A servo motor with a 1.5 mm knurled shaft drives the first wheel of a reduction train through this small gear. The wheel is acetal, with 51 teeth of module 0.3 at 20 degrees and a profile shift of -0.45, each 0.07 mm thinner for backlash; its axis is 9 mm from the motor's. Measured from the motor's front face, the wheel's teeth lie from 1.55 to 2.45 mm, the motor's boss ends at 1 mm and its shaft at 3.5 mm, and a fixed roof begins at 3.8 mm. The space round the shaft is 5 mm across. The motor stalls at 3.25 mN m, runs free at 13,300 rpm and reverses all the time. The gear must stay on its shaft for life, in grease, in 100,000 servos a year.

The centre distance and the wheel leave 60 - 51 = 9 teeth. With so few, standard teeth would be undercut at the root, so the profile is shifted outward by 0.45 module. The tips are then 3.5 mm across and clear the 5 mm space.

Brass C360 turns and hobs cleanly at this size and runs well against acetal. The tooth force is small: 3.25 / 1.35 = 2.4 N.

The bore is 1.45 mm, 0.05 tight on the knurled shaft, with a 0.1 mm lead-in. Between bore and tooth roots 0.38 mm of metal remains to hold the press fit.

The wheel needs only 0.9 mm of tooth, but the gear is 2.3 mm long for grip on the shaft. It fits between boss and roof with 0.2 and 0.3 mm to spare. The teeth run from end to end, so the hob passes straight through.

The part in build123d (millimetres):

```python
"""Pinion. Its origin is the middle of the end toward the motor, 1.2 mm from the motor's front face; +Z points away from the motor."""

from math import acos, cos, pi, radians, sin, tan
from build123d import *

MESH_1 = (0.3, 9, 51, 0.45, 20, 0, 0.24)  # motor to the first wheel: module, teeth of the pinion and of the wheel, profile shift, pressure angle, backlash off the pinion and off the wheel (modules)
ADDENDUM, ROOT_FILLET_H = 0.95, 0.38  # modules
TIP_CLEARANCE = 0.09
PINION_H = 2.3
PINION_BORE = 1.45
PINION_LEAD_IN = 0.1
UP = (Align.CENTER, Align.CENTER, Align.MIN)


def polar(r, angle):
    return r * cos(angle), r * sin(angle)


def tooth_outline(module, teeth, shift, pressure_angle, backlash):
    """Involute spur teeth with round roots; one tooth points along +X."""
    alpha = radians(pressure_angle)
    pitch_r = module * teeth / 2
    base_r = pitch_r * cos(alpha)
    tip_r = pitch_r + module * (ADDENDUM + shift)
    root_r = pitch_r - module * (ADDENDUM - shift) - TIP_CLEARANCE
    foot_r = max(root_r + ROOT_FILLET_H * module, base_r)
    base_half = (pi / 2 + 2 * shift * tan(alpha) - backlash) / teeth + tan(alpha) - alpha
    radii = [foot_r + (tip_r - foot_r) * share for share in (0, 0.15, 0.5, 1)]
    flank = [(r, base_half - tan(acos(base_r / r)) + acos(base_r / r)) for r in radii]
    step = 2 * pi / teeth
    with BuildSketch() as outline:
        with BuildLine():
            for k in range(teeth):
                rising = [polar(r, k * step - half) for r, half in flank]
                falling = [polar(r, k * step + half) for r, half in flank]
                Spline(*rising)
                ThreePointArc(rising[-1], polar(tip_r, k * step), falling[-1])
                Spline(*falling)
                ThreePointArc(falling[0], polar(root_r, (k + 0.5) * step), polar(foot_r, (k + 1) * step - flank[0][1]))
        make_face()
    return outline.sketch


def pinion_outline(mesh):
    module, teeth, _, shift, pressure_angle, backlash, _ = mesh
    return tooth_outline(module, teeth, shift, pressure_angle, backlash)


with BuildPart() as part:
    extrude(pinion_outline(MESH_1), PINION_H)
    Cylinder(PINION_BORE / 2, PINION_H, align=UP, mode=Mode.SUBTRACT)
    Cone(PINION_BORE / 2 + PINION_LEAD_IN, PINION_BORE / 2, PINION_LEAD_IN, align=UP, mode=Mode.SUBTRACT)

result = part.part
```
